Four of these surround the rotors of a small indoor drone. Each guards its propeller, holds the motor and joins it to the frame.

- Propeller: 63.5 mm across, blowing down. Its motor is 18.5 mm wide and 10 mm high, with four M2 threads on a 9 mm circle, 2.5 mm deep. The propeller and its screws add 6.3 mm. Nothing may hang below the duct.
- Frame plates clamp it above and below, 23 mm apart. On each side there are four M2 screws on a 75 mm circle, at 23.4 and 60 degrees either side of the line towards the frame's middle.
- Three motor leads of 1.2 mm run along that line to the middle.
- A foam ring 16 mm high wraps the outside and must stay on.
- Lift: up to 2.1 N.
- It must survive knocks and weigh little.
- 12,000 a year.

Polycarbonate is tough, and at 12,000 a year an injection mould pays. The bore is 68 mm wide at the propeller, which clears it by 2.25 mm. It has 0.7 degrees of draft and rounded lips.

The wall is 1.1 to 1.3 mm thick between two 3 mm flanges, which trap the foam. Four slides form the outside, with 114 weight-saving holes that the foam covers.

The motor hangs under a hub 2.2 mm thick, so the spokes lie in the slow inflow and the lowest screw head stays 6.8 mm above the lower face. Four spokes are channels. The fifth, towards the middle, is a ladder whose rungs hold the leads; a notch takes them through the wall. Its two rails, 1.1 x 3 mm, would see 22 MPa if they carried all 2.1 N over 34 mm.

Behind each flange, pads make the screw holes 4.5 mm deep, for two diameters of thread. Ribbed pockets lighten the flanges.

The part in CadQuery (millimetres):

```python
"""Duct."""

import math
import cadquery as cq

HEIGHT = 23  # between the plates
MIDDLE = HEIGHT / 2
M2_CLEAR = 2.2
M2_PILOT = 1.7
LADDER_AT = 45  # in the duct's own axes, so that the mould's slides draw along x and y
THROAT_R, LIP_R, WALL_R, FLANGE_R = 33.9, 34.9, 35.2, 39.9
BORE_DRAFT = 0.7
FLANGE, FLANGE_TAPER = 3, 0.15
POCKET_R, POCKET_DEPTH, RIB = (36, 38.8), 1.9, 1
SCREW_R, BOSS_W, LEAD_IN_D, PILOT_DRAFT = 37.5, 4.2, 2.1, 0.1
BOSS_H = 4.5  # pads behind the flanges give each screw two diameters of thread
INNER_BOSS, OUTER_BOSS, SPARE_BOSS = 23.4, 60, 140  # degrees each side of the ladder
RIB_ANGLES = (0, 41.7, 80, 100, 120, 160, 180)
VENT_D, VENT_PITCH, VENT_RISE, VENT_COLUMNS, VENT_ROWS = 2.7, 4.4, 4.5, 11, 3
WINDOW_FROM, WINDOW_H, WINDOW_CORNER = 12.7, 13.4, 2
LEAD_NOTCH = (21.5, 26)  # lets the motor leads through the wall
HUB_TOP, SPOKE_TOP = 25.3, 21.9
HUB_FLAT_R, SPOKE_TURN_R, SPOKE_FLAT_R = 8, 13, 24
SPOKES, SPOKE_W, SPOKE_DEPTH, SPOKE_WEB = 5, 4.8, 2.2, 1.1
SPOKE_ROOT, LADDER_ROOT, SPOKE_FLARE, SPOKE_END_R = 6.8, 4.5, 3, 34.6
CHANNELS = ((10.5, 22), (23, 32.8))
LADDER_W, LADDER_GAP, RAIL_DEPTH, RAIL_FROM = 9.2, 7, 3, 12
LADDER_WINDOWS = ((10.5, 15.2), (17.2, 26.3), (28.2, 33))
LOWER_RUNG, LOWER_RUNG_DROP = (21.7, 23.3), 1.8
MOTOR_CIRCLE = 9  # standard 9 mm motor pattern, 4 x M2
HUB_SPOT_D, HUB_SPOT_DEPTH = 4, 0.5
CLIP_RECESS_D, CLIP_RECESS_DEPTH = 4, 0.8  # clears the shaft's clip


def polar(r, angle, centre=(0, 0)):
    return (centre[0] + r * math.cos(math.radians(angle)), centre[1] + r * math.sin(math.radians(angle)))


MOTOR_Z = HUB_TOP - SPOKE_DEPTH


def strips(spans, width, angles):
    """Full-height bars that run outward over the spans, at each angle."""
    places = cq.Sketch()
    for start, end in spans:
        places = places.push([
            cq.Location((0, 0, 0), (0, 0, 1), angle) * cq.Location(((start + end) / 2, 0, 0))
            for angle in angles
        ]).rect(end - start, width).reset()
    return cq.Workplane("XY").placeSketch(places.clean()).extrude(HUB_TOP + 1)


def round_ladder(angles):
    return sorted({(LADDER_AT + side * a) % 360 for a in angles for side in (1, -1)})


SPOKE_ANGLES = [LADDER_AT + k * 360 / SPOKES for k in range(1, SPOKES)]
BOSS_ANGLES, PAD_ANGLES = round_ladder((INNER_BOSS, OUTER_BOSS, SPARE_BOSS)), round_ladder((INNER_BOSS, OUTER_BOSS))
THROAT_Z = HEIGHT - FLANGE
OUTLET_R = THROAT_R + (THROAT_Z - FLANGE) * math.tan(math.radians(BORE_DRAFT))


def spoke_layer(upper, lower, plan=None, end=SPOKE_END_R - 0.1):
    """What lies between two depths under the spokes' top face, within a plan."""
    turn = HUB_TOP - (HUB_TOP - SPOKE_TOP) * (SPOKE_TURN_R - HUB_FLAT_R) / (SPOKE_FLAT_R - HUB_FLAT_R)
    layer = (
        cq.Workplane("XZ")
        .moveTo(0, HUB_TOP - upper)
        .lineTo(HUB_FLAT_R, HUB_TOP - upper)
        .tangentArcPoint((SPOKE_TURN_R, turn - upper), relative=False)
        .tangentArcPoint((SPOKE_FLAT_R, SPOKE_TOP - upper), relative=False)
        .lineTo(end, SPOKE_TOP - upper)
        .lineTo(end, SPOKE_TOP - lower)
        .lineTo(SPOKE_FLAT_R, SPOKE_TOP - lower)
        .tangentArcPoint((SPOKE_TURN_R, turn - lower), relative=False)
        .tangentArcPoint((HUB_FLAT_R, HUB_TOP - lower), relative=False)
        .lineTo(0, HUB_TOP - lower)
        .close()
        .revolve(360, (0, 0, 0), (0, 1, 0))
    )
    return layer.intersect(plan) if plan else layer


def spoke_hollows():
    """The channels under the plain spokes, and the leads' way under the ladder's rungs."""
    rungs = [(a[1], b[0]) for a, b in zip(LADDER_WINDOWS, LADDER_WINDOWS[1:])] + [(LADDER_WINDOWS[-1][1], SPOKE_END_R)]
    return [spoke_layer(SPOKE_WEB, RAIL_DEPTH, strips(CHANNELS, SPOKE_W - 2 * RIB, SPOKE_ANGLES)),
            spoke_layer(SPOKE_WEB, RAIL_DEPTH, strips(rungs, LADDER_GAP, [LADDER_AT]), THROAT_R)]


def from_axis(edge):
    centre = edge.Center()
    return math.hypot(centre.x, centre.y)


def duct_spider():
    """Hub, four channel spokes and the ladder spoke."""
    gaps = (
        cq.Workplane("XY")
        .circle(SPOKE_END_R)
        .extrude(HUB_TOP + 1)
        .rotate((0, 0, 0), (0, 0, 1), LADDER_AT)
        .cut(strips([(0, FLANGE_R)], SPOKE_W, SPOKE_ANGLES))
        .cut(strips([(0, FLANGE_R)], LADDER_W, [LADDER_AT]))
    )
    gaps = gaps.edges("|Z").sort(from_axis)[SPOKES:].fillet(SPOKE_FLARE)
    gaps = gaps.edges("|Z").sort(from_axis)[3:SPOKES].fillet(LADDER_ROOT)
    gaps = gaps.edges("|Z").sort(from_axis)[:3].fillet(SPOKE_ROOT)

    spider = (
        spoke_layer(0, SPOKE_DEPTH)
        .cut(gaps)
        .union(spoke_layer(SPOKE_DEPTH, RAIL_DEPTH, strips([(RAIL_FROM, FLANGE_R)], LADDER_W, [LADDER_AT])))
        .cut(strips(LADDER_WINDOWS, LADDER_GAP, [LADDER_AT]))
    )
    for hollow in spoke_hollows():
        spider = spider.cut(hollow)
    spider = spider.union(spoke_layer(LOWER_RUNG_DROP, RAIL_DEPTH, strips([LOWER_RUNG], LADDER_GAP, [LADDER_AT])))
    spider = (
        spider.faces(">Z")
        .workplane(origin=(0, 0, HUB_TOP))
        .polarArray(MOTOR_CIRCLE / 2, 0, 360, 4)
        .cboreHole(M2_CLEAR, HUB_SPOT_D, HUB_SPOT_DEPTH)
    )
    recess = cq.Workplane("XY", origin=(0, 0, MOTOR_Z)).circle(CLIP_RECESS_D / 2).extrude(CLIP_RECESS_DEPTH)
    return spider.cut(recess)


def arc_middle(start, end, tangent):
    """Middle of the arc that leaves start at the tangent's angle and runs to end."""
    chord = math.degrees(math.atan2(end[1] - start[1], end[0] - start[0]))
    reach = math.dist(start, end) / 2 / math.cos(math.radians((chord - tangent) / 2))
    return polar(reach, (chord + tangent) / 2, start)


# the air passage's wall has a flared outlet, a drafted bore and a rounded inlet
duct = (
    cq.Workplane("XZ")
    .moveTo(OUTLET_R, FLANGE)
    .threePointArc(arc_middle((OUTLET_R, FLANGE), (LIP_R, 0), BORE_DRAFT - 90), (LIP_R, 0))
    .lineTo(FLANGE_R, 0)
    .lineTo(FLANGE_R, FLANGE - FLANGE_TAPER)
    .lineTo(WALL_R, FLANGE)
    .lineTo(WALL_R, THROAT_Z)
    .lineTo(FLANGE_R, THROAT_Z + FLANGE_TAPER)
    .lineTo(FLANGE_R, HEIGHT)
    .lineTo(LIP_R, HEIGHT)
    .threePointArc(arc_middle((THROAT_R, THROAT_Z), (LIP_R, HEIGHT), 90 - BORE_DRAFT), (THROAT_R, THROAT_Z))
    .close()
    .revolve(360, (0, 0, 0), (0, 1, 0))
)

# screw pads, each run back to the wall along its slide
inside = cq.Workplane("XY").circle((LIP_R + WALL_R) / 2).extrude(HEIGHT)
for z in (0, HEIGHT - BOSS_H):
    for angle in PAD_ANGLES:
        pull = 90 * round(angle / 90)
        x, y = polar(-BOSS_W / 2, pull, polar(SCREW_R, angle))
        pad = cq.Workplane("XY", origin=(x, y, z)).slot2D(2 * BOSS_W, BOSS_W, pull).extrude(BOSS_H)
        duct = duct.union(pad.cut(inside))

# ribbed pockets and screw bosses in both flanges
pockets = (
    cq.Workplane("XY")
    .circle(POCKET_R[1])
    .circle(POCKET_R[0])
    .extrude(POCKET_DEPTH)
    .rotate((0, 0, 0), (0, 0, 1), LADDER_AT)
    .cut(strips([(THROAT_R, FLANGE_R)], RIB, round_ladder(RIB_ANGLES)))
    .cut(strips([(THROAT_R, FLANGE_R)], BOSS_W, BOSS_ANGLES))
    .edges("|Z")
    .fillet(RIB / 2)
)
duct = duct.cut(pockets).cut(pockets.translate((0, 0, HEIGHT - POCKET_DEPTH)))
for angle in BOSS_ANGLES:
    for z, way in ((0, 1), (HEIGHT, -1)):
        mouth, inward = cq.Vector(*polar(SCREW_R, angle), z), cq.Vector(0, 0, way)
        pilot = cq.Solid.makeCone(
            (M2_PILOT + PILOT_DRAFT / 2) / 2, (M2_PILOT - PILOT_DRAFT / 2) / 2, BOSS_H, mouth, inward
        )
        lead_in = cq.Solid.makeCone(LEAD_IN_D / 2, 0, LEAD_IN_D / 2, mouth, inward)
        duct = duct.cut(cq.Workplane(obj=pilot)).cut(cq.Workplane(obj=lead_in))

# four patches of staggered vents, each along its slide
for patch in range(4):
    vents = []
    for column in range(-(VENT_COLUMNS // 2), VENT_COLUMNS // 2 + 1):
        across = column * VENT_PITCH
        if {0: across, 1: -across}.get(patch, 0) < WINDOW_FROM - VENT_D:
            middle = MIDDLE + VENT_RISE / 4 * (1 if (column + patch) % 2 else -1)
            vents += [(across, middle + (row - (VENT_ROWS - 1) / 2) * VENT_RISE) for row in range(VENT_ROWS)]
    duct = duct.cut(
        cq.Workplane("YZ", origin=(THROAT_R / 2, 0, 0))
        .pushPoints(vents)
        .circle(VENT_D / 2)
        .extrude(FLANGE_R)
        .rotate((0, 0, 0), (0, 0, 1), 90 * patch)
    )
duct = duct.union(duct_spider())

# the window under the ladder and the leads' notch, half from each of two slides
window_w = LEAD_NOTCH[1] + 2 * WINDOW_CORNER - WINDOW_FROM
window = (
    cq.Sketch()
    .push([(WINDOW_FROM + window_w / 2, MIDDLE)])
    .rect(window_w, WINDOW_H)
    .reset()
    .vertices()
    .fillet(WINDOW_CORNER)
    .reset()
    .push([(sum(LEAD_NOTCH) / 2, (MIDDLE + THROAT_Z) / 2)])
    .rect(LEAD_NOTCH[1] - LEAD_NOTCH[0], THROAT_Z - MIDDLE)
    .reset()
    .clean()
)
throat = cq.Workplane("XY").circle(THROAT_R - 0.3).extrude(HEIGHT)
for plane, way in (("YZ", 1), ("XZ", -1)):
    cutter = cq.Workplane(plane).placeSketch(window).extrude(way * FLANGE_R)
    duct = duct.cut(cutter.cut(throat))

result = duct
```
